A hot-swap fan module needs a carrier that slides into a switch's bay, 59.4 wide and 41 high, and earths the module on the bay's bare floor.

Positions in mm: x from the middle, depth from the module's front face, height from the bay's floor.

- Faceplate: back at depth 0.8, 41.5 high. Its two feet, 0.8 thick, have undersides at height 1.0, cover x 20.5 to 27.5 each side and end at depth 14. Holes 3.6, opening to 4.2 on top, at x ±24, depth 8.5.
- Fan: x ±20, depth 0.8 to 20.8, height 0.5 to 40.5. Three 1.1 leads leave its right side close behind the faceplate, 11 high, and need an anchor above the board.
- Circuit board: x ±23, depth 25 to 48, underside at height 3.8, lying loose. Two clinched standoffs, holes 4.2, at x ±11, depth 39.
- Pull through the faceplate: 60 N.
- Quantity: 4,000 a year.

Sliding and earthing both call for bare metal, so the tray is a channel of 1 mm galvanised steel DX51D, stamped in a progressive die and left unpainted. It is 59 mm wide and 40.5 mm high, and nothing stands below its floor.

- **Window:** the fan reaches below the floor's top, so the floor is cut away 41 mm wide, back to 21.5 mm.
- **Front flanges:** they turn inward behind the faceplate and give a flat lap of 7 mm each side for welding. They start 16 mm up, above the fan's leads.
- **Collars:** drawn from the floor, they locate the faceplate's feet and are flared in them.
- **Board seats:** three 45° cones, 2.8 mm high, bring the board to height without loose spacers.
- **Hook:** a 2.5 mm strip cut from the right wall and bent in by 17° holds the leads.

The walls' upper rear corners have a 20 mm radius, to lead the tray into the bay.

The model, in FreeCAD:

```python
"""Tray. As joined, with its collars flared and its weld projections pressed flat. Underside of the floor on z = 0."""

import math

import FreeCAD as App
import Part
from FreeCAD import Vector

FACE_T = 0.8
FOOT_IN = 20.5
TRAY_T, TRAY_R, TRAY_W, TRAY_DEPTH, TRAY_H, TRAY_CORNER = 1, 1, 59, 49, 40.5, 20
FLANGE_LOW, WINDOW_END = 16, 21.5
TRAY_FRONT = FACE_T + TRAY_R + TRAY_T
FLOOR_EDGE = TRAY_W / 2 - TRAY_R - TRAY_T
HOOK_W, HOOK_SLOT, HOOK_Z, HOOK_SLOT_END, HOOK_ROOT, HOOK_ANGLE = 2.5, 1, 25.5, 34, 33, 17
HOOK_L = 13.5
LAP_X = (FOOT_IN + FLOOR_EDGE) / 2
COLLAR_BORE, COLLAR_HOLE, COLLAR_FLARE, COLLARS = 2.5, 3.6, 0.3, [(s * LAP_X, 8.5) for s in (-1, 1)]
BOARD_T = 1.6
STANDOFF_D, STANDOFF_L, STANDOFFS = 4.2, 6, [(-11, 39), (11, 39)]  # self-clinching, in holes of their own size
BOARD_LIFT = 0.6
SEAT_D, SEATS = 3.2, [(0, 28), (-20, 42.5), (20, 42.5)]
BOARD_Z = STANDOFF_L - BOARD_LIFT - BOARD_T
SEAT_H = BOARD_Z - TRAY_T


def edges_at(shape, test):
    return [e for e in shape.Edges if all(test(v.Point) for v in e.Vertexes)]


def trough(inset, radius):
    """Block with its two lower long edges rounded"""
    half = TRAY_W / 2 - inset
    block = Part.makeBox(
        2 * half, TRAY_DEPTH - TRAY_FRONT, TRAY_H - inset, Vector(-half, TRAY_FRONT, inset)
    )
    edges = []
    for x in (-half, half):
        edges += edges_at(block, lambda p: abs(p.x - x) < 1e-6 and abs(p.z - inset) < 1e-6)
    return block.makeFillet(radius, edges)


def bend(y, z, radius, start, end):
    """Arc about the bend's centre, at x = FLOOR_EDGE"""
    points = [
        Vector(FLOOR_EDGE + radius * math.cos(a), y + radius * math.sin(a), z)
        for a in (start, (start + end) / 2, end)
    ]
    return Part.Arc(*points).toShape()


wall = (TRAY_W - TRAY_T) / 2
tray = trough(0, TRAY_R + TRAY_T).cut(trough(TRAY_T, TRAY_R))
corners = edges_at(tray, lambda p: abs(p.y - TRAY_DEPTH) < 1e-6 and abs(p.z - TRAY_H) < 1e-6)
tray = tray.makeFillet(TRAY_CORNER, corners)

# Flanges that lie on the back of the faceplate, above the leads
profile = Part.Wire([
    Part.makePolygon([
        Vector(FOOT_IN, FACE_T + TRAY_T, FLANGE_LOW),
        Vector(FOOT_IN, FACE_T, FLANGE_LOW),
        Vector(FLOOR_EDGE, FACE_T, FLANGE_LOW),
    ]),
    bend(TRAY_FRONT, FLANGE_LOW, TRAY_R + TRAY_T, -math.pi / 2, 0),
    Part.makePolygon([
        Vector(TRAY_W / 2, TRAY_FRONT, FLANGE_LOW),
        Vector(TRAY_W / 2, TRAY_FRONT + 1, FLANGE_LOW),
        Vector(TRAY_W / 2 - TRAY_T, TRAY_FRONT + 1, FLANGE_LOW),
        Vector(TRAY_W / 2 - TRAY_T, TRAY_FRONT, FLANGE_LOW),
    ]),
    bend(TRAY_FRONT, FLANGE_LOW, TRAY_R, 0, -math.pi / 2),
    Part.makePolygon([
        Vector(FLOOR_EDGE, FACE_T + TRAY_T, FLANGE_LOW),
        Vector(FOOT_IN, FACE_T + TRAY_T, FLANGE_LOW),
    ]),
])
flange = Part.Face(profile).extrude(Vector(0, 0, TRAY_H - FLANGE_LOW))
tray = tray.fuse(flange).fuse(flange.mirror(Vector(0, 0, 0), Vector(1, 0, 0))).removeSplitter()

# Window in which the fan sits
tray = tray.cut(
    Part.makeBox(2 * FOOT_IN, 2 * WINDOW_END, 2 * TRAY_T, Vector(-FOOT_IN, -WINDOW_END, -TRAY_T))
)

# Hook for the leads, bent inward from the right wall
slot_start = HOOK_ROOT - HOOK_L - HOOK_SLOT
slot_h = HOOK_W + 2 * HOOK_SLOT
slot = Part.makeBox(
    2 * TRAY_T, HOOK_SLOT_END - slot_start, slot_h, Vector(wall - TRAY_T, slot_start, HOOK_Z - slot_h / 2)
)
angle = math.radians(HOOK_ANGLE)
c, s = math.cos(angle), math.sin(angle)
straight = HOOK_L - angle * (TRAY_R + TRAY_T / 2)
hook_low = HOOK_Z - HOOK_W / 2
outer = Vector(FLOOR_EDGE + (TRAY_R + TRAY_T) * c, HOOK_ROOT - (TRAY_R + TRAY_T) * s, hook_low)
along = Vector(-straight * s, -straight * c, 0)
across = Vector(-TRAY_T * c, TRAY_T * s, 0)
profile = Part.Wire([
    bend(HOOK_ROOT, hook_low, TRAY_R + TRAY_T, 0, -angle),
    Part.makePolygon([outer, outer + along, outer + along + across, outer + across]),
    bend(HOOK_ROOT, hook_low, TRAY_R, -angle, 0),
    Part.makePolygon([
        Vector(TRAY_W / 2 - TRAY_T, HOOK_ROOT, hook_low),
        Vector(TRAY_W / 2 - TRAY_T, HOOK_SLOT_END, hook_low),
        Vector(TRAY_W / 2, HOOK_SLOT_END, hook_low),
        Vector(TRAY_W / 2, HOOK_ROOT, hook_low),
    ]),
])
hook = Part.Face(profile).extrude(Vector(0, 0, HOOK_W))
tray = tray.cut(slot).fuse(hook).removeSplitter()

# Embossed seats for the board
for x, y in SEATS:
    seat = Part.makeCone(SEAT_D / 2 + SEAT_H, SEAT_D / 2, SEAT_H, Vector(x, y, 0))
    tray = tray.fuse(seat.translated(Vector(0, 0, TRAY_T))).cut(seat)
for x, y in STANDOFFS:
    tray = tray.cut(Part.makeCylinder(STANDOFF_D / 2, TRAY_T, Vector(x, y, 0)))

# Collars in the faceplate's feet
for x, y in COLLARS:
    collar = Part.makeCylinder(COLLAR_HOLE / 2, FACE_T, Vector(x, y, TRAY_T))
    flare = Part.makeCone(
        COLLAR_HOLE / 2,
        COLLAR_HOLE / 2 + COLLAR_FLARE,
        COLLAR_FLARE,
        Vector(x, y, TRAY_T + FACE_T - COLLAR_FLARE),
    )
    bore = Part.makeCylinder(COLLAR_BORE / 2, TRAY_T + FACE_T, Vector(x, y, 0))
    tray = tray.fuse(collar).fuse(flare).cut(bore)

result = tray.removeSplitter()
Part.show(result)
```
